Design the short arm of a hand crank that raises a heavy tilting table.

- Inner end: a steel ball hub, 48 mm across, centred on the crank's axis. It has a flat seat 22 mm from that axis, a 12 mm bore running 34 deep from the seat, and a cross hole through the ball's centre, square to the crank's axis, for a 4 mm spring pin (11.2 kN in double shear).
- Outer end: a revolving grip, 42 mm from the crank's axis and parallel to it. Its pin has an M8 thread 12 mm long below a shoulder 11.8 mm across, which seats on the arm. The grip's foot is 18 mm across and turns loose. The hand's force acts about 32 mm out along the grip.
- Worst load: 12 N·m at the crank, when someone pulls hard against a stop.
- Oily hands, coolant, no sharp edges.
- 40 a year.

12 N·m at 42 mm is a hand force of 286 N. It bends the arm at the hub's seat, 20 mm inward, and also twists it, because the hand pulls well out along the grip.

C45 bar, turned, is ample. The shank is 11.96 in diameter and 32 long, so it stops short of the bore's floor and the shoulder seats on the hub. Bending there is 286 × 20 / 170 = 34 N/mm². The twist, 286 × 38 mm = 10.9 N·m, falls on the 4 mm cross pin: 0.9 kN at each side of the shank, against 5.6 allowed.

Outside the hub the arm is 18 mm thick. A flat 22 long and 13.4 wide gives the pin's shoulder a square seat; the grip's foot turns above it and overhangs 2.3 at each side. The flat lies 6 off centre, which leaves 15 mm of steel for the M8 thread. The ends of this thick part are bevelled 1 mm and the shank's tip 0.5, and the piece is tumbled and blackened.

CAD program (build123d, mm):

```python
"""Crank arm. Pinned in the hub, with a flat for the revolving grip; z = 0 is its shoulder."""

from build123d import *

RUN = 0.04  # running play, off the shaft
ARM_PIN_D = 4
ARM_SEAT_R = 22
CRANK_R = 42
CRANK_ARM_D, ARM_SHANK_D, ARM_TAIL, ARM_FLAT, ARM_FLAT_L = 18, 12, 10, 6, 22
UP = (Align.CENTER, Align.CENTER, Align.MIN)
DOWN = (Align.CENTER, Align.CENTER, Align.MAX)
X = Vector(1, 0, 0)
Z = Vector(0, 0, 1)


def facing(origin, z, x=None):
    """A place whose z points along z."""
    return Plane(origin, x_dir=x, z_dir=z).location


def radial(r, angle, z):
    """A place on a round face, looking outward."""
    return Rot(0, 0, angle) * facing((r, 0, z), X, Z)


ARM_SEAT = radial(ARM_SEAT_R, 0, 0)
ARM_GRIP = radial(ARM_FLAT, 0, CRANK_R - ARM_SEAT_R)
ARM_PIN = radial(0, 90, 0)


def turn(*corners, mode=Mode.ADD):
    """Revolves a section of (radius, z) or (radius, z, corner radius) about z."""
    revolve(Plane.XZ * outline(*corners), Axis.Z, mode=mode)


def outline(*corners):
    """A face through (u, v) or (u, v, corner radius)."""
    with BuildSketch(mode=Mode.PRIVATE) as sketch:
        with BuildLine():
            Polyline([c[:2] for c in corners], close=True)
        make_face()
        for c in corners:
            if len(c) == 3:
                fillet(sketch.vertices().sort_by_distance((*c[:2], 0))[0], c[2])
    return sketch.sketch


def ring(outer, inner, z0, z1, edge=0.5):
    """A turned ring or, with no bore, a rod; its outer edges are broken."""
    r = outer / 2
    turn((inner / 2, z0), (r - edge, z0), (r, z0 + edge), (r, z1 - edge), (r - edge, z1), (inner / 2, z1))


def drill(places, d, depth, above=0):
    """Holes that run down the z of each place, from above over it."""
    with Locations(*[place * Pos(0, 0, above) for place in places]):
        Cylinder(d / 2, depth + above, align=DOWN, mode=Mode.SUBTRACT)


with BuildPart() as arm:
    ring(CRANK_ARM_D, 0, 0, CRANK_R - ARM_SEAT_R + ARM_FLAT_L / 2, 1)
    ring(ARM_SHANK_D - RUN, 0, -ARM_SEAT_R - ARM_TAIL, 1)
    with Locations(ARM_GRIP):
        Box(ARM_FLAT_L, CRANK_ARM_D, CRANK_ARM_D, align=UP, mode=Mode.SUBTRACT)
    drill([ARM_GRIP], 8, CRANK_ARM_D)
    drill([ARM_SEAT.inverse() * ARM_PIN], ARM_PIN_D, ARM_SHANK_D, ARM_SHANK_D)

result = arm.part
```
